The rear of a 30 mm air cylinder needs a cover that lets an 8 mm rod tail through; 1,000 a year. Measure forward from the body's rear face. The bore begins at 4 mm, behind an oval recess with a 34 mm hub and 13 mm ears, and has M4 threads 19 mm off axis on the 45 degree diagonal that, seen from the rear, runs from upper right to lower left. An air feed enters an undercut from 9 to 14.7 mm. The retracted piston's back stops at 13.9 mm; its nut, 18.5 mm across corners, stands 5 mm behind it, and the rod's M10 stud, chamfered to 8.5 mm, ends 0.6 mm behind the nut. The piston lands on a rubber ring, 27 mm outside, 20 mm inside and 2.5 mm high, and may sink 1.2 mm. In that the ring takes 4 J; an unthrottled return at 8 bar brings under 3 J. From the rear, an 8 mm wide sensor target on the tail reaches 2.2 mm in, and a 6.5 mm wide sensing head, 10 mm below the axis, reaches 1.5 mm. Pressure is 8 bar at most.

At 8 bar the cover is pushed out by 0.8 x (707 - 50) = 525 N, or 263 N on each of two M4 screws. The piston's blow is heavier. If the ring's force rises evenly, 3 J sinks it 1.04 mm and peaks at 2 x 3 / 0.00104 = 5,800 N, or 2,900 N on each screw. A countersunk M4 of class 8.8 breaks at 0.8 x 8.78 x 800 = 5,600 N. Two suffice, so the flange is an oval, 3.8 mm thick, that lies 0.2 mm below the body's face.

It is 6061-T6. Spigot, seats and seal groove are turned in one chucking, so the tail seal is true to the bore; the oval is milled afterwards. The 29.96 mm spigot brings the front to 12.7 mm, 1.2 mm from the piston. Its O-ring groove lies behind the air undercut.

In the front, a dovetailed recess 1.3 mm deep holds the rubber ring, and a 20 mm room, 5.5 mm deep, clears the nut by 0.5 mm even when the ring is fully pressed. The stud's end then dips 0.1 mm into the chamfered mouth of the tail bore, and clears it by only 0.1 mm. Behind that, a 12 mm groove holds the tail seal. A channel across the back, 10 mm wide and 2.4 mm deep, clears target and sensing head.

The part in CadQuery (millimetres):

```python
"""Rear closure.

x points forward and z up; x = 0 is the spigot's front face, 12.7 mm forward of the body's rear face.
Names that end in _X are places measured from the body's front face, 125 mm forward of its rear face.
"""

import math
import cadquery as cq

SIDE = 45
BODY_L = 125
CAP_L = 12
STROKE = 40
BORE = 30
SMALL_EDGE = 0.3
PILOT_PLAY = 0.04
END_PLAY = 0.2
CLEAR = {2: 2.4, 3: 3.4, 4: 4.5, 5: 5.5}
SINK_D = {3: 6.72, 4: 8.96}  # ISO 10642
SEAL_LEAD = (1, 0.4)  # length and rise of the lead-ins that seals pass over
SCRAPER_RECESS = 4
SCRAPER_X = CAP_L - SCRAPER_RECESS
FRONT_BUSH_L, REAR_BUSH_L = 11, 6
FRONT_BUSH_X = SCRAPER_X - END_PLAY
SLOT_W = 7
OVERRUN = 1.2  # at each end of the stroke, as far as the rubber ring can give
SLOT_END = FRONT_BUSH_X - FRONT_BUSH_L - SLOT_W / 2
CROSS_PIN_X = SLOT_END - OVERRUN - STROKE
SLOT_START = CROSS_PIN_X - OVERRUN
REAR_BUSH_X = SLOT_START - SLOT_W / 2 - REAR_BUSH_L
ROD_SEAL_ROOM = 3
WALL_LAND = 1.4
TAIL_SEAL_D = 12
TAIL_SEAL_ROOM = 2.5
PISTON_SEAL_ROOM = 3
CHAMBER_X = REAR_BUSH_X - ROD_SEAL_ROOM - WALL_LAND
PISTON_BOSS_L = 1.3
PISTON_LAND = 1.3
PISTON_L = PISTON_BOSS_L + 2 * PISTON_LAND + PISTON_SEAL_ROOM
BUMPER_D = 27
BUMPER_GRIP = 0.3
DOVETAIL = 15  # degrees; the flanks of the rubber ring (the bumper), which snaps into the closure
SHOULDER_X = CHAMBER_X - STROKE - OVERRUN
CLOSURE_X = SHOULDER_X - PISTON_L - OVERRUN
CLOSURE_L = BODY_L + CLOSURE_X - END_PLAY
OVAL_D, OVAL_EAR_D, OVAL_ANGLE = 32, 11, -45
OVAL_DEPTH = 4
CLOSURE_SCREW_D = 4
CLOSURE_SCREW_R = 19
CLOSURE_RING_ROOT = 26.8
CLOSURE_RING_AT = 4.1
CLOSURE_RING_ROOM = 2.7
NUT_ROOM_D, NUT_ROOM_L = 20, 5.5
TAIL_BORE, TAIL_SEAL_AT = 8.4, 6.5
CHANNEL_W, CHANNEL_DEPTH = 10, 2.4  # across its back, for target and sensing head


def revolved(points):
    """The solid turned about x, from the corners (x, diameter) of its half section."""
    return cq.Workplane("XY").polyline([(x, d / 2) for x, d in points]).close().revolve(360, (0, 0, 0), (1, 0, 0))


def polar(r, angle):
    return r * math.cos(math.radians(angle)), r * math.sin(math.radians(angle))


CLOSURE_SCREWS = [polar(s * CLOSURE_SCREW_R, OVAL_ANGLE) for s in (1, -1)]


def oval(x):
    """The closure flange's outline at x: a hub and two ears, joined by straight sides that touch them."""
    lean = math.degrees(math.acos((OVAL_D - OVAL_EAR_D) / 2 / CLOSURE_SCREW_R))
    hub, ear = OVAL_D / 2, OVAL_EAR_D / 2
    outline = cq.Workplane("YZ", origin=(x, 0, 0)).moveTo(*polar(hub, OVAL_ANGLE - lean))
    for (y, z), angle in zip(CLOSURE_SCREWS, (OVAL_ANGLE, OVAL_ANGLE + 180)):
        start, end = [(y + a, z + b) for a, b in (polar(ear, angle - lean), polar(ear, angle + lean))]
        outline = (
            outline.lineTo(*start)
            .threePointArc(polar(CLOSURE_SCREW_R + ear, angle), end)
            .lineTo(*polar(hub, angle + lean))
            .threePointArc(polar(hub, angle + 90), polar(hub, angle + 180 - lean))
        )
    return outline.close()


LEAD_L, LEAD_RISE = SEAL_LEAD
FLANGE_X = OVAL_DEPTH - BODY_L
BARB = 2 * (PISTON_BOSS_L - SMALL_EDGE) * math.tan(math.radians(DOVETAIL))  # on the diameter
BUMPER_SEAT_D = BUMPER_D - BUMPER_GRIP
SPIGOT_D, FLANGE_AT = BORE - PILOT_PLAY, FLANGE_X - CLOSURE_X
CLOSURE_OUTLINE = [
    (0, SPIGOT_D - 2 * LEAD_RISE), (-LEAD_L, SPIGOT_D), (-CLOSURE_RING_AT, SPIGOT_D), (-CLOSURE_RING_AT, CLOSURE_RING_ROOT),
    (-CLOSURE_RING_AT - CLOSURE_RING_ROOM, CLOSURE_RING_ROOT), (-CLOSURE_RING_AT - CLOSURE_RING_ROOM, SPIGOT_D), (FLANGE_AT, SPIGOT_D)]
CLOSURE_BORE = [
    (0, BUMPER_SEAT_D - BARB + 2 * SMALL_EDGE), (-SMALL_EDGE, BUMPER_SEAT_D - BARB), (-PISTON_BOSS_L, BUMPER_SEAT_D),
    (-PISTON_BOSS_L, NUT_ROOM_D), (-NUT_ROOM_L, NUT_ROOM_D), (-NUT_ROOM_L, TAIL_BORE + 2 * SMALL_EDGE), (-NUT_ROOM_L - SMALL_EDGE, TAIL_BORE),
    (-TAIL_SEAL_AT, TAIL_BORE), (-TAIL_SEAL_AT, TAIL_SEAL_D), (-TAIL_SEAL_AT - TAIL_SEAL_ROOM, TAIL_SEAL_D),
    (-TAIL_SEAL_AT - TAIL_SEAL_ROOM, TAIL_BORE), (-CLOSURE_L, TAIL_BORE)]

closure = (
    revolved([(0, 0), *CLOSURE_OUTLINE, (FLANGE_AT, 0)])
    .union(oval(FLANGE_AT).extrude(-(CLOSURE_L + FLANGE_AT)))
    .cut(revolved([(0, 0), *CLOSURE_BORE, (-CLOSURE_L, 0)]))
    .cut(cq.Workplane("XY", origin=(-CLOSURE_L, 0, 0)).box(2 * CHANNEL_DEPTH, CHANNEL_W, SIDE))
    .copyWorkplane(cq.Workplane("ZY", origin=(-CLOSURE_L, 0, 0)))
    .pushPoints([(z, y) for y, z in CLOSURE_SCREWS])
    .cskHole(CLEAR[CLOSURE_SCREW_D], SINK_D[CLOSURE_SCREW_D], 90, CLOSURE_L + FLANGE_AT)
)

result = closure
```
